- Stiffens the table under a robot's turning fork. Two are used, 110 ahead of the turning axis and 110 behind it.
- It sits under the table, between two side arms whose inner faces are 390 apart.
- At the lowest lift position the robot's deck is 55 below the table's underside, and the lift's buffers may give another 10.
- At the rear one, a bundle of leads up to 19 thick passes on the centre line, 22 below the table, to a socket in the middle.
- Load on the table: up to 2,200 N on the axis, and 190 N m of tilt as a full tote comes over the fork's edge.
- Needed: 600 a year, all alike if possible.

A plain bar does this job: S235, 10 × 44 × 390, laser cut and welded to the table and both arms.

The depth comes from the deck. Of the 55 available, 10 belongs to the buffers. A depth of 44 leaves 1 in hand when the lift lands hard.

The leads need a hole of 25 with a rubber sleeve, 22 down, which is the middle of the depth. That is where bending stress is least. The front rib has the same hole and does not use it, so one part serves both places.

Each rib takes half the weight, which gives 1,100 × 390/4 = 107 N m. The tilt is worst with the fork facing the mast: it puts 190/0.22 = 860 N more on the rear rib, and adds 84. At the hole the section modulus is 2,635 mm³, so the stress is about 73 MPa, without counting the table's help.

CAD program (OpenSCAD, mm):

```openscad
// Bracket rib.

$fn = 96;

PLATE = 10;
BRACKET_GROMMET = 25;
BRACKET_Y = 200;
BRACKET_DEPTH = 44;

eps = 0.01;

y = BRACKET_Y - PLATE / 2;

difference() {
    translate([-PLATE / 2, -y, -BRACKET_DEPTH])
        cube([PLATE, 2 * y, BRACKET_DEPTH]);

    // the fork's cables pass the rear rib
    translate([-PLATE / 2 - eps, 0, -BRACKET_DEPTH / 2])
        rotate([0, 90, 0])
            cylinder(d = BRACKET_GROMMET, h = PLATE + 2 * eps);
}
```
